Behind a robot's elbow drive lies a circuit board that technicians must reach in place. This part closes that end. Datum: the housing's rim plane, on the drive axis, with the robot's link branching toward +x.

- The rim is 92 mm across outside. Inside, it is 88 mm for the first 2 mm of depth, then 86 mm down to 3.5 mm.
- An O-ring of 85 mm bore and 1.5 mm cord seals in the 88 mm step.
- Three M3 threaded pillars end 0.9 mm above the rim, on a 48 mm circle at 60°, 180° and 300°. M3 x 16 countersunk screws with a nylon patch are stocked.
- Wires arch up to 3 mm above the rim.
- Milk splashes and wet cleaning; the O-ring may stick after months.
- 600 a year.

A light shell with bosses and a lip is a natural moulding. PC-ABS is tough and is coloured right through, so it needs no paint. Thread locker cracks it, so the screws must go in dry, and their nylon patch keeps them from working loose.

Three bosses stand on the pillars and set the height, which leaves the shell 0.3 mm clear of the rim. Screw force then goes straight into the pillars and does not bend the edge.

The lip is 85.7 mm across at its root and 3 mm deep. It centres in the 86 mm bore. Its draft brings it to 85.6 mm at the O-ring, which leaves 1.2 mm for the 1.5 mm cord, a squeeze of 20%. The seal works radially, so the small gap at the rim does not matter.

The dome is 9 mm high with a 2.5 mm crown, so the wires have 6.5 mm of room above its base. Its sides are drafted, and the crown falls away further toward the branch. Two notches, 8 mm wide and outside the O-ring, let a blade lift a stuck cap.

The model, in CadQuery:

```python
"""Elbow cap. Its base is z = 0, which lies 0.3 above the housing's rim; z points out of the housing."""

import math
import cadquery as cq

M3_CLEAR = 3.4
M3_COUNTERSINK = 7
BEARING_W, BEARING_LIP = 7, 1
BRAKE_T, BRAKE_SPIGOT = 12, 0.8
POST_CIRCLE, POST_ANGLE = 48, 60  # spacers, board holes, pillars and cap screws
SPACER_L, PILLAR_L = 8, 20
BOARD_T = 1.6
CAP_H, CAP_WALL, CAP_EDGE, CAP_LIP = 9, 2.5, 7, 3
PRY_W, PRY_H, PRY_DEPTH = 8, 1.2, 1.5  # two notches for a blade, outside the O-ring

# Stations ending in _at are measured from the output face toward the cap.
barrel_r = 46
face = 54  # centre to the output face
back = 62  # centre to the top of the cap
spline_w = 7.5
roller_w = 16
brim_t = 3
stator_l = 20

lip_seat_r = barrel_r - 3
roller_at = spline_w + 1
brim_at = roller_at + roller_w
shield_at = brim_at + brim_t
front_bearing_at = shield_at + BEARING_LIP
stator_at = front_bearing_at + BEARING_W + 1
rear_bearing_at = stator_at + stator_l + 0.7 + BEARING_LIP
brake_at = rear_bearing_at + BEARING_W + BRAKE_SPIGOT
spacer_at = brake_at + BRAKE_T
board_at = spacer_at + SPACER_L
pillar_at = board_at + BOARD_T
boss_l = face + back - pillar_at - PILLAR_L


def on_posts(shape, z):
    """Copies of a shape on the three posts."""
    return (
        cq.Workplane(origin=(0, 0, z))
        .polarArray(POST_CIRCLE / 2, POST_ANGLE, 360, 3)
        .eachpoint(lambda loc: shape.moved(loc), True)
    )


def dome(r, z0, z1, edge):
    """A drafted, round-edged dome, whose crown falls away further on the side of the branch."""
    sections = []
    for angle in range(0, 85, 12):
        rise = math.sin(math.radians(angle)) / math.sin(math.radians(84))
        turn = 1 - math.cos(math.radians(angle))
        shift = 0.4 * (barrel_r - 32) * turn
        plane = cq.Plane((-shift, 0, z0 + (z1 - z0) * rise), (0, 1, 0), (0, 0, 1))
        sections.append(cq.Workplane(plane).circle(r - 0.3 * rise - edge * turn - shift).val())
    return cq.Workplane(obj=cq.Solid.makeLoft(sections))


def cap_inside(hollow):
    """The lip that centres the cap, and its three bosses."""
    lip_r = lip_seat_r - 0.15
    lip = (
        cq.Workplane("XZ")
        .polyline([
            (0, 0),
            (lip_r, 0),
            (lip_r - 0.09, -CAP_LIP + 0.3),
            (lip_r - 0.1 - 0.3, -CAP_LIP),
            (0, -CAP_LIP),
        ])
        .close()
        .revolve(360, (0, 0), (0, 1))
    )
    boss_h = boss_l - 2
    boss = cq.Solid.makeCone(3.4, 3.7, boss_h, cq.Vector(0, 0, -boss_h))
    return lip.cut(hollow).union(on_posts(boss, CAP_H - 2))


def cap_screw_hole():
    r, sink_r = M3_CLEAR / 2, M3_COUNTERSINK / 2
    return (
        cq.Workplane("XZ")
        .polyline([
            (0, 1),
            (sink_r + 1, 1),
            (r + 0.1, r + 0.1 - sink_r),
            (r, -boss_l),
            (0, -boss_l),
        ])
        .close()
        .revolve(360, (0, 0), (0, 1))
    )


def pry_notches():
    return (
        cq.Workplane()
        .polarArray(barrel_r, 90, 360, 2)
        .rect(2 * PRY_DEPTH, PRY_W)
        .extrude(PRY_H, taper=5)
    )


cap_hollow = dome(lip_seat_r - 1.4, -CAP_LIP - 1, CAP_H - CAP_WALL, 3.5)

result = (
    dome(barrel_r, 0, CAP_H, CAP_EDGE)
    .cut(cap_hollow)
    .union(cap_inside(cap_hollow))
    .cut(pry_notches())
    .cut(on_posts(cap_screw_hole().val(), CAP_H))
)
```
